An air cylinder moves a steel carriage plate through this lug, which hangs under the plate. Measured from the plate's underside, the cylinder's axis lies 27.5 mm down. The rod ends in a floating joint with an M10 x 1.25 stud, 20 mm long, which needs a 5 mm lock nut beside the lug. The cylinder pushes with up to 295 N and pulls with 247 N, a few hundred times a day. A fixed tube passes 51.5 mm below the plate and the lug must clear it. The plate is 18.5 mm thick and can be drilled from above. Make 200 a year, for use in wood dust.

The lug is a short block of S235 bright flat bar, sawn, faced, drilled and tapped from two sides, then blackened. A bent bracket would flex each time the cylinder reverses.

It is 16 mm thick. With the 5 mm nut that uses 21 mm, so the stud fills 15 mm of thread and does not stick out. At 40 mm high it leaves 7.5 mm of metal below the thread and 11.5 mm to the tube.

Two M6 screws from above hold it, 22 mm apart across its 35 mm width. The push makes 295 × 27.5 = 8.1 N m at the plate. Tipping over an edge 8 mm from the screws, that pulls about 510 N on each, little for an M6. The steel between the screw holes sees about 8 MPa. The M6 holes are blind and lie to either side of the stud's thread.

The part in CadQuery (millimetres):

```python
"""Lug. Hangs under the carriage and takes the rod coupler."""

from math import radians, tan
import cadquery as cq

PITCH = {4: 0.7, 5: 0.8, 6: 1, 8: 1.25, 10: 1.5}
BEAM_TOP = 210
PAD_H = 6.5
BLOCK_TOP = 45
RAIL_Z = BEAM_TOP + PAD_H
PLATE_UNDER = RAIL_Z + BLOCK_TOP
ROD_Z = 234
ROD_D = 10
ROD_PITCH = 1.25
LUG_T = 16
LUG_W = 35
LUG_H = 40
LUG_SCREWS = 22
LUG_THREAD = 12
LUG_DROP = PLATE_UNDER - ROD_Z
ROD_EYES = [(0, ROD_D, ROD_PITCH)]  # y and thread of a lug's holes


def drilled_depth(size, thread):
    return thread + 3 * PITCH[size]


def blind_hole(d, depth):
    """What a drill and a tap take out below z = 0."""
    r, deep = (d - PITCH[d]) / 2, drilled_depth(d, depth)
    return (
        cq.Workplane("XZ")
        .polyline([
            (0, 0),
            (d / 2, 0),
            (d / 2, -depth),
            (r, -depth),
            (r, -deep),
            (0, -deep - r / tan(radians(59))),
        ])
        .close()
        .revolve(360, (0, 0, 0), (0, 1, 0))
    )


width = LUG_W
eyes = ROD_EYES

lug = cq.Workplane("XY").box(LUG_T, width, LUG_H).translate((0, 0, -LUG_H / 2))
for y in (-LUG_SCREWS / 2, LUG_SCREWS / 2):
    lug = lug.cut(blind_hole(6, LUG_THREAD).translate((0, y, 0)))
for y, d, _ in eyes:
    lug = lug.cut(
        cq.Workplane("YZ").moveTo(y, -LUG_DROP).circle(d / 2).extrude(LUG_T, both=True)
    )

result = lug
```
